This part covers the greased gear room in a delta robot's wrist and carries the pinion's upper bearing. The origin is the tool's axis, on the housing's deck, with heights upward.

- Housing: a round cup of 126 mm, open to the front between two posts 78 mm apart. M4 threads on a 58 mm radius every 60° from 0°, and at (±24.7, -98.7). Dowels of 4 mm on the same radius at 30° and 150°.
- Pinion at (0, -74): a 6902 bearing (28 outside) from 0 to 7 mm, in line with a lower one in the housing. Above it is a 14 × 24 × 7 lip seal.
- A universal joint turns above the pinion, from 16 mm up.
- The tool's 22 mm hollow neck passes through at the origin, with a 22 × 30 × 4 lip seal.
- Gear force about 460 N. IP67; the lid is laid on the deck with liquid gasket.
- 200 a year.

Two seals and a bearing seat must sit exactly over bores in another part. That asks for machined positions, and at 200 a year the lid is milled from 6061-T6 plate in two set-ups, then painted.

Most of it is 6 mm thick. The round part is 125.4 mm across and drops into the cup. A tongue 76 mm wide runs out between the posts to a round end over the pinion.

The bearing alone is 7 mm high, more than the plate. A 48 mm boss therefore rises to 15.5 mm, which holds bearing and seal one above the other and stays 0.5 mm under the joint. The bearing's seat is 27.992 mm, for a light press, and steps in to the seal's 24 mm.

Two dowel holes of 4.02 mm line the pinion's upper bearing up with its lower one; the eight 4.5 mm screw holes only clamp. At the neck, the seal sits 4 mm deep on a 2 mm ledge.

The model, in FreeCAD:

```python
"""Wrist lid."""

import math
import FreeCAD as App
import Part
from FreeCAD import Vector

WRIST_R = 74
LEAD_IN = 0.5
RING_GRIP = 0.008  # a bearing's outer ring is this much larger than the bore that it is pressed into
POST_IN = 39
DECK_Z, DECK_R, WRIST_LID_T, WRIST_LID_SCREW_R, LID_BOSS_R, LID_BOSS_TOP = -56, 63, 6, 58, 24, -40.5
PINION_SEAL = (14, 24, 7)
NECK_SEAL = (22, 30, 4)
WRIST_LID_SCREWS, WRIST_LID_DOWELS = range(0, 360, 60), (30, 150)
DECK_BLEND, LID_LOBE_R, LOBE_SCREW_R, LOBE_SCREWS = 10, 40, 35, (-135, -45)
BEARINGS = {"608": (8, 22, 7), "6204": (20, 47, 14), "6205": (25, 52, 15), "6902": (15, 28, 7), "7005": (25, 47, 12), "7908": (40, 62, 12)}
UP = Vector(0, 0, 1)
DOWN = Vector(0, 0, -1)


def polar(r, angle):
    return r * math.cos(math.radians(angle)), r * math.sin(math.radians(angle))


def holes(z, direction, points, d, depth):
    """Cutters that start at height z and run along direction."""
    return [Part.makeCylinder(d / 2, depth, Vector(x, y, z), direction) for x, y in points]


def seats(z, direction, points, d, depth):
    """Bores with a lead-in."""
    cones = [Part.makeCone(d / 2 + LEAD_IN, d / 2, LEAD_IN, Vector(x, y, z), direction) for x, y in points]
    return holes(z, direction, points, d, depth) + cones


WRIST_LID_POINTS = [polar(WRIST_LID_SCREW_R, a) for a in WRIST_LID_SCREWS] + [(x, y - WRIST_R) for x, y in (polar(LOBE_SCREW_R, a) for a in LOBE_SCREWS)]
WRIST_DOWEL_POINTS = [polar(WRIST_LID_SCREW_R, a) for a in WRIST_LID_DOWELS]


def wrist_lid_outline(z):
    """It fills the cup, and runs out between the front posts to a round end over the pinion."""
    r = DECK_R - 0.3
    side = POST_IN - 1

    # the blend touches the straight side and the round deck
    cx = side + DECK_BLEND
    cy = -math.sqrt((r + DECK_BLEND) ** 2 - cx ** 2)
    centre = Vector(cx, cy, z)
    to_deck = Vector(-cx, -cy, 0).normalize()
    to_middle = (to_deck + Vector(-1, 0, 0)).normalize()
    on_deck = centre + to_deck * DECK_BLEND
    on_blend = centre + to_middle * DECK_BLEND
    on_side = Vector(side, cy, z)
    on_lobe = Vector(side, -WRIST_R - math.sqrt(LID_LOBE_R ** 2 - side ** 2), z)

    def opposite(p):
        return Vector(-p.x, p.y, p.z)

    edges = [
        Part.Arc(on_deck, Vector(0, r, z), opposite(on_deck)).toShape(),
        Part.Arc(opposite(on_deck), opposite(on_blend), opposite(on_side)).toShape(),
        Part.LineSegment(opposite(on_side), opposite(on_lobe)).toShape(),
        Part.Arc(opposite(on_lobe), Vector(0, -WRIST_R - LID_LOBE_R, z), on_lobe).toShape(),
        Part.LineSegment(on_lobe, on_side).toShape(),
        Part.Arc(on_side, on_blend, on_deck).toShape(),
    ]
    return Part.Face(Part.Wire(edges))


lid = wrist_lid_outline(0).extrude(Vector(0, 0, WRIST_LID_T))
boss = Part.makeCylinder(LID_BOSS_R, LID_BOSS_TOP - DECK_Z, Vector(0, -WRIST_R, 0))
lid = lid.fuse(boss).removeSplitter()

cutters = seats(0, UP, [(0, -WRIST_R)], BEARINGS["6902"][1] - RING_GRIP, BEARINGS["6902"][2])
cutters += seats(LID_BOSS_TOP - DECK_Z, DOWN, [(0, -WRIST_R)], PINION_SEAL[1], LID_BOSS_TOP - DECK_Z)
cutters += seats(WRIST_LID_T, DOWN, [(0, 0)], *NECK_SEAL[1:])
cutters += holes(WRIST_LID_T, DOWN, [(0, 0)], NECK_SEAL[0] + 2, WRIST_LID_T)
cutters += holes(WRIST_LID_T, DOWN, WRIST_LID_POINTS, 4.5, WRIST_LID_T)
cutters += holes(WRIST_LID_T, DOWN, WRIST_DOWEL_POINTS, 4.02, WRIST_LID_T)
for cutter in cutters:
    lid = lid.cut(cutter)

result = lid.removeSplitter()
Part.show(result)
```
